- What the fingers hold and pull to spin a pair of safety wire pliers. It must not slip round in an oily glove.
- Datum: the 6 mm shoulder of the rod that it sits on; rearward is toward the user.
- Rod behind the shoulder: a 3.88 mm square, 6.5 mm long, then an M4 stud, undercut for its first 1.5 mm, so that its thread starts 8 mm and ends 14.5 mm rearward.
- Fastening given: M4 washer, 9 mm across, and a locking nut, 7 mm across flats and 5 mm high, tightened to 1.5 Nm with a socket. Neither nut nor stud may stand out.
- Tube in front: 13 mm across, its end level with the datum at home, where the knob stops against it. Staked marks on the tube reach 8.2 mm forward and should be covered.
- Pull 445 N. Diameter 30 mm at most.
- 8,000 a year.

Fingers need something to pull against and something to keep from turning. The rear flares to a rounded 26.5 mm rim for the pull. Two bands with straight knurls, 18.2 and 20 mm across, resist the turning.

All of it is round except the hole, so it is turned from 6061-T6 bar, knurled on the lathe, and broached with a 4 mm square. The square slips over the rod with 0.12 mm of play.

The hub is 8 mm thick, which puts the washer at the start of the rod's thread. The nut's 1.5 Nm clamps it with at most about 1,900 N on 12 mm² of shoulder. That is some 160 MPa, which this alloy bears and soft aluminium would not.

Behind the hub, a 13 mm socket, 7.5 mm deep, hides nut and stud and leaves room for the spanner. In front, a skirt of 14 mm bore reaches 8.5 mm over the tube and covers the staked marks, while the hub's face meets the tube's end.

The part in FreeCAD (millimetres):

```python
"""Knob. z = 0 is the skirt's front end, and z runs rearward; the datum, the rod's shoulder, is at z = 8.5.

TUBE_END and KNOB_X are measured along the tube from the pliers' pivot.
"""

from math import cos, pi, radians, sin

import FreeCAD as App
import Part
from FreeCAD import Vector

TUBE_END = 214.5
SQUARE = 4
KNOB_X, KNOB_L, KNOB_D, RIM_R, SKIRT_D = 206, 24, 26.5, 3.7, 14
BANDS = [(0, 4.8, 18.2), (8.4, 12.6, 20)]  # knurled: from, to, diameter
KNURL_PITCH, KNURL_DEPTH, FLARE_ANGLE = 1, 0.4, 68  # straight knurls, DIN 82 RAA 1
HUB_L, SOCKET_D = 8, 13


def knob_bands():
    """Outline of the two knurled bands; behind each, the knob falls just below the knurl's root."""
    (_, front_end, front_d), (rear_start, rear_end, rear_d) = BANDS
    waist, neck = (d / 2 - KNURL_DEPTH - 0.05 for d in (front_d, rear_d))
    return [(front_d / 2 - 0.5, 0), (front_d / 2, 0.5), (front_d / 2, front_end - 0.4), (waist, front_end + 0.4), (neck, rear_start - 0.5),
            (rear_d / 2, rear_start + 0.3), (rear_d / 2, rear_end - 0.5), (neck, rear_end + 0.7)]


def rim_point(angle):
    """Point on the round rim, at an angle from straight outward."""
    a = radians(angle)
    return Vector(KNOB_D / 2 - RIM_R + RIM_R * cos(a), 0, KNOB_L - RIM_R + RIM_R * sin(a))


floor, pilot = TUBE_END - KNOB_X, SQUARE / 2 + 0.1
bands = knob_bands()
outline = [
    Vector(r, 0, z)
    for r, z in bands[::-1]
    + [(SKIRT_D / 2, 0), (SKIRT_D / 2, floor), (pilot, floor), (pilot, floor + HUB_L),
       (SOCKET_D / 2, floor + HUB_L), (SOCKET_D / 2, KNOB_L)]
]
rim_start, rim_end = rim_point(90), rim_point(-FLARE_ANGLE)
rim = Part.Arc(rim_start, rim_point((90 - FLARE_ANGLE) / 2), rim_end)

# the hollow curve from the rim down to the rear band, tangent to the rim
flare = radians(-FLARE_ANGLE)
outward = Vector(cos(flare), 0, sin(flare))
chord = outline[0] - rim_end
hollow_r = chord.dot(chord) / (2 * outward.dot(chord))
centre = rim_end + outward * hollow_r
to_middle = rim_end + chord * 0.5 - centre
hollow = Part.Arc(rim_end, centre + to_middle * (hollow_r / to_middle.Length), outline[0])

profile = Part.Wire([rim.toShape(), hollow.toShape()] + Part.makePolygon(outline + [rim_start]).Edges)
knob = Part.Face(profile).revolve(Vector(0, 0, 0), Vector(0, 0, 1), 360)
knob = knob.cut(Part.makeBox(SQUARE, SQUARE, 2 * KNOB_L, Vector(-SQUARE / 2, -SQUARE / 2, -KNOB_L)))

for start, end, d in BANDS:
    root, z = d / 2 - KNURL_DEPTH, start - 0.7
    cutter = KNURL_DEPTH + 0.05  # the 90 degree groove runs out past the band's surface
    triangle = Part.makePolygon([
        Vector(root, 0, z),
        Vector(root + cutter, -cutter, z),
        Vector(root + cutter, cutter, z),
        Vector(root, 0, z),
    ])
    groove = Part.Face(triangle).extrude(Vector(0, 0, end - start + 1.4))
    count = round(pi * d / KNURL_PITCH)
    grooves = [groove.rotated(Vector(0, 0, 0), Vector(0, 0, 1), i * 360 / count) for i in range(count)]
    knob = knob.cut(grooves)

result = knob.removeSplitter()
Part.show(result)
```
